Under a drone's battery tray run two payload rails, 10 mm tubes at 60 mm centres. Two of these hangers, 118 mm apart, hold both rails to the tray's floor, which is 2 mm aluminium. The rails must not slide or turn, but a customer should be able to loosen and shift them. Payload mounts slide along the tubes and need 8 mm free above them. A hard landing loads each rail with 30 N. Screws go in from above, through the floor, at places you choose. That makes 120 hangers a year.

One set of screws can do both jobs, fixing the hanger and gripping the rails. Each end of the hanger has a 10 mm bore, with a 2 mm slit from the bore to the outside. An M3 screw passes freely through the upper jaw, 8.5 mm outboard of the rail's centre, and threads into the lower one. Tightening it closes the slit on the tube and pulls the hanger up against the floor.

The rails' axis lies 15 mm below the floor, which leaves 10 mm above the tubes for the payload mounts. Between the rails only a bridge 7 mm deep remains, as the load there is small.

I mill it from 6 mm 6061 plate. That leaves 1.4 mm either side of the screw's 3.2 mm hole, and the bores can be reamed true to each other, so the rails run parallel.

The part in CadQuery (millimetres):

```python
"""Hanger. Clamps both rails; the screws that fix it to a plate draw its slits shut."""

import cadquery as cq

CLEAR_M3 = 3.2
RAIL_D = 10
RAIL_X = 30
HANGER_T = 6
HANGER_X = 43
HANGER_UP = 15
HANGER_DOWN = 8
HANGER_BRIDGE = 7
HANGER_SLIT = 2
HANGER_SCREW_X = 38.5


def hanger_outline():
    inner = RAIL_X - HANGER_DOWN
    return cq.Workplane("XZ").polyline([
        (HANGER_X, HANGER_UP), (-HANGER_X, HANGER_UP), (-HANGER_X, -HANGER_DOWN), (-inner, -HANGER_DOWN), (-inner, HANGER_UP - HANGER_BRIDGE),
        (inner, HANGER_UP - HANGER_BRIDGE), (inner, -HANGER_DOWN), (HANGER_X, -HANGER_DOWN),
    ]).close()


hanger = (
    hanger_outline()
    .extrude(HANGER_T / 2, both=True)
    .edges("|Y")
    .filter(lambda e: abs(e.Center().x) < RAIL_X)
    .fillet(5)
)
rails = (
    cq.Workplane("XZ")
    .pushPoints([(-RAIL_X, 0), (RAIL_X, 0)])
    .circle(RAIL_D / 2)
    .extrude(HANGER_T, both=True)
)
slits = (
    cq.Workplane("XY")
    .pushPoints([(-HANGER_X, 0), (HANGER_X, 0)])
    .box(2 * (HANGER_X - RAIL_X), HANGER_T, HANGER_SLIT)
)
screws = [(-HANGER_SCREW_X, 0), (HANGER_SCREW_X, 0)]
threads = cq.Workplane("XY").pushPoints(screws).circle(3 / 2).extrude(-HANGER_DOWN)
clearances = cq.Workplane("XY").pushPoints(screws).circle(CLEAR_M3 / 2).extrude(HANGER_UP)

result = hanger.cut(rails).cut(slits).cut(threads).cut(clearances)
```
